The tether of an underwater vehicle ends in a socket with an M20 × 1.5 thread and a 34 mm collar, and this part hangs the socket under a 15 mm plastic deck at the stern. The socket's axis runs fore and aft, 52 mm below the deck; four M6 screws pass up through the deck into nut plates, 17 mm each side of the centre line, 35 and 95 mm ahead of the face on which the socket's nut bears. Crews haul the vehicle by the tether with up to 2,950 N straight astern, and the part must come off from below with hand tools, because the electronics behind it draw out that way; 100 a year, in salt water.

A pull of 2,950 N, 47 mm below the middle of the foot's thickness, bends it with 139 N m. In 316, a foot 90 mm wide and 10 mm thick has a section modulus of 1,500 mm³, so the stress is 92 MPa, about half the yield.

One laser-cut strip with a single bend does the job and has no weld in the load path. The inside radius is 20 mm, twice the thickness, which spares the steel in bending.

The pull presses the bend up against the deck and drags the front of the foot down. So the foot runs 110 mm forward, and the front pair of screws, 75 mm from where the bend leaves the deck, takes about 1 kN a screw. The hanging leg is 78 mm long, with a 20.5 mm hole for the socket. Four screws from below free the whole bracket.

The model, in OpenSCAD:

```openscad
// Tether bracket.

$fn = 96;
eps = 0.01;

M6_CLEAR = 6.6;  // ISO 273 medium
BAR_SPAN = 34;
TETHER_Y = 420;
TETHER_T = 10;
TETHER_DROP = 52;

TETHER_NUTS = [for (y = [-95, -35]) [0, TETHER_Y + y]];  // centres of the two nut plates on the deck, y aft of the vehicle's middle
TETHER_SCREWS = [for (nut = TETHER_NUTS, way = [-1, 1]) [way * BAR_SPAN / 2, nut.y]];
TETHER_W = 90;
TETHER_FOOT = 110;
TETHER_LEG = 78;
TETHER_BEND_R = 20;
TETHER_HOLE = 20;

// A through hole, down from the origin.
module drill(d, depth) {
    translate([0, 0, -depth - eps])
        cylinder(d = d, h = depth + 2 * eps);
}

// The bent strip from the side: x runs along the foot, y up the leg.
module profile() {
    t = TETHER_T;
    r = TETHER_BEND_R;
    bend = [-r, -r - t];
    steps = $fn / 4;

    polygon(concat(
        [[-TETHER_FOOT, 0]],
        [for (i = [0 : steps]) let (a = 90 - 90 * i / steps) bend + (r + t) * [cos(a), sin(a)]],
        [[t, -TETHER_LEG], [0, -TETHER_LEG]],
        [for (i = [0 : steps]) let (a = 90 * i / steps) bend + r * [cos(a), sin(a)]],
        [[-TETHER_FOOT, -t]]
    ));
}

module bracket() {
    difference() {
        rotate([90, 0, 90])
            linear_extrude(height = TETHER_W, center = true)
                profile();

        for (p = TETHER_SCREWS)
            translate([p.x, p.y - TETHER_Y, 0])
                drill(M6_CLEAR, TETHER_T);

        translate([0, TETHER_T, -TETHER_DROP])
            rotate([-90, 0, 0])
                drill(TETHER_HOLE + 0.5, TETHER_T);
    }
}

bracket();
```
